The front wheels of a 103 kg field robot run free, each on an axle that stands out from a flat upright. Design that axle; two are needed a year.

Measure z outward along the axle from the middle of the upright.

- The upright is 22 mm thick, with a 20 mm reamed bore, and is open on its inner side.
- Two 6004 bearings (20 × 42 × 12 mm) carry the hub. Their inner rings start at z = 26 and z = 101 and are 27 mm across; a loose tube keeps them apart.
- The wheel's middle plane is at z = 103, and the tyre's radius is 190 mm.
- Load at the tyre: 480 N up, with 240 N sideways.
- The axle must not work loose or turn in the upright, and the bearings must come off for service.
- Outdoors, with dust and damp grass.

Bending at the upright's outer face decides the material. The moment is 480 × 92 + 240 × 190 = 90 N m, which on a 20 mm section gives 115 MPa. 42CrMo4 as sold carries that several times over, so bumps have a reserve and no heat treatment is needed.

The axle is turned in one piece, 176 mm long. A 26 mm collar fills the space from the upright to the first bearing. It bears on both, and stays inside the 27 mm inner ring.

Each end has an M16 thread 26.5 mm long, for a lock nut with a steel washer 17 × 26 × 4 mm under it. One nut pulls the collar against the upright; the other clamps both inner rings and their tube. Next to each thread a 13 mm relief lets the nut pull up fully.

Without washers, the nuts would have too little to bear on. An M16 nut's face is about 22.5 mm across, which leaves a rim 1.25 mm wide round the upright's 20 mm bore, and under 0.7 mm on the bearing's inner ring, whose edge is rounded. The washers widen these to 3 mm and about 2.4 mm, and stay inside the 27 mm inner ring.

A plain round axle would turn with its lock nut. A hexagon socket in its outer end, 8 mm across flats and 8 mm deep, takes a key that holds it.

The bearing seat is ground to 19.99 mm, so that the rings slide on and off. The part in the upright is 19.96 mm.

CAD program (OpenSCAD, mm):

```openscad
// Stub axle. z = 0 is the middle of the upright.

$fn = 96;

SLIP = 0.04;  // off a spigot that slides into its bore
BEARING_FIT = 0.01;  // off a bearing's seat, so that its ring slides on (g6)
LEAD = 0.4;  // lead-in chamfer
RIM_T = 2;
TRACK = 1194;
// each thread takes a 4 mm washer and a lock nut
AXLE_D = 20;
AXLE_THREAD = 16;
AXLE_THREAD_L = 26.5;
AXLE_COLLAR = 26;
SOCKET = [8, 8];  // across flats, and depth; a key holds the axle by it
WHEEL_BEARING = [20, 42, 12];  // 6004
PIN_X = 282;
LINK_RUN = 212;
BALL_X = PIN_X + LINK_RUN;
UPRIGHT_T = 22;
HUB_FACE = TRACK / 2 - RIM_T - BALL_X;
HUB_BEARINGS = [26, HUB_FACE];
AXLE_END = HUB_BEARINGS[1] + WHEEL_BEARING[2] - 0.5;
AXLE_RELIEFS = [[0.5 - UPRIGHT_T / 2, 4.5 - UPRIGHT_T / 2], [AXLE_END - 4, AXLE_END]];
AXLE_RELIEF_D = 13;
eps = 0.01;

function spot(corner) = [corner[0] / 2, corner[1]];
function toward(p, q, distance) = p + (q - p) * distance / norm(q - p);

// Half of a turned piece through [diameter, z] corners; a third number chamfers that corner.
module half_section(corners) {
    n = len(corners);
    polygon([
        for (k = [0 : n - 1])
            let (corner = corners[k], p = spot(corner))
            if (len(corner) > 2)
                each [for (j = [k + n - 1, k + 1]) toward(p, spot(corners[j % n]), corner[2])]
            else
                p
    ]);
}

module turned(corners) {
    rotate_extrude() half_section(corners);
}

t = UPRIGHT_T / 2;
seat = AXLE_D - BEARING_FIT;
neck = AXLE_RELIEF_D;
a = AXLE_RELIEFS[0][0];
b = AXLE_RELIEFS[0][1];
c = AXLE_RELIEFS[1][0];
d = AXLE_RELIEFS[1][1];

module axle() {
    turned([
        [0, a - AXLE_THREAD_L],
        [AXLE_THREAD, a - AXLE_THREAD_L, 1.3],
        [AXLE_THREAD, a],
        [neck, a],
        [neck, b],
        [AXLE_D - SLIP, b, LEAD],
        [AXLE_D - SLIP, t],
        [AXLE_COLLAR, t],
        [AXLE_COLLAR, HUB_BEARINGS[0]],
        [seat, HUB_BEARINGS[0]],
        [seat, c, LEAD],
        [neck, c],
        [neck, d],
        [AXLE_THREAD, d],
        [AXLE_THREAD, d + AXLE_THREAD_L, 1.3],
        [0, d + AXLE_THREAD_L]
    ]);
}

difference() {
    axle();
    translate([0, 0, d + AXLE_THREAD_L - SOCKET[1]])
        cylinder(h = SOCKET[1] + eps, r = SOCKET[0] / 2 / cos(30), $fn = 6);
}
```
